A cable guide runs beside the moving arm of a robot. Its support post ends 40 mm short of the guide's back, and this piece fills the gap. The post's end is a flat of 40 × 54 mm with 6 mm corners. Measured from its centre, two M8 threads lie 3.5 mm to one side and 15 mm up and down. The guide covers only 29 mm of the flat's 40 mm width: on the side away from the threads, 11 mm stand out past its edge. The screws come through the guide, so they must pass this piece too and clamp all three together.

Guide and harness weigh about 6 kg. The guide reaches 465 mm one way along the arm and 135 mm the other, and the arm swings at up to 88°/s. The piece stands in the open, in splashing water. 300 a year.

This is a spacer in compression, so its two end faces matter most: flat, parallel and as large as the post allows. I mill it from 6061-T6 bar, 40 mm long, with the post's own section of 40 × 54 mm and 6 mm corners. The full section gives the long guide the widest footing against rocking: 54 mm along the arm, and across it the 29 mm that the guide covers. It is flush with the post, so no ledge forms at their joint. The 11 mm that stand out past the guide belong to an upright face, where no water can stand.

Two plain 9 mm holes, 30 mm apart, let the M8 screws through. They lie 3.5 mm off the middle, as the post's threads do. No threads are needed in the block, because the screws clamp it between guide and post.

In aluminium it weighs about 0.2 kg. Black anodising protects it in the open without adding a paint layer under the clamped faces.

CAD program (FreeCAD, mm):

```python
"""Guide block. The origin lies on the axis about which the arm swings, with z along the arm.

The post's end is centred at (-45, -178, 690); the block runs from there toward -y, to the guide's back at y = -218.
"""

import FreeCAD as App
import Part
from FreeCAD import Vector

CLEARANCE = {3: 3.4, 4: 4.5, 5: 5.5, 6: 6.6, 8: 9, 10: 11, 12: 13.5, 16: 17.5}
HARNESS = 38
HARNESS_AT = (-14, -246)
GUIDE_SHEET = 8
GUIDE_FACE = HARNESS_AT[1] + HARNESS / 2 + 1
POST_AT = (-45, 690)
POST_STEM = (40, 54)
POST_END = -178
GUIDE_SCREWS = [(POST_AT[0] + 3.5, POST_AT[1] + dz) for dz in (-15, 15)]  # M8, places are (x, z)


def clearance(spots, m, seat, joint):
    """Through holes for the screws."""
    end = joint + 0.5
    return [Part.makeCylinder(CLEARANCE[m] / 2, end - seat, Vector(x, seat, z), Vector(0, 1, 0)) for x, z in spots]


back = GUIDE_FACE + GUIDE_SHEET
spacer = Part.makeBox(
    POST_STEM[0],
    POST_END - back,
    POST_STEM[1],
    Vector(POST_AT[0] - POST_STEM[0] / 2, back, POST_AT[1] - POST_STEM[1] / 2),
)
spacer = spacer.makeFillet(6, [e for e in spacer.Edges if e.BoundBox.YLength > 1])
spacer = spacer.cut(clearance(GUIDE_SCREWS, 8, GUIDE_FACE, POST_END))

result = spacer
Part.show(result)
```
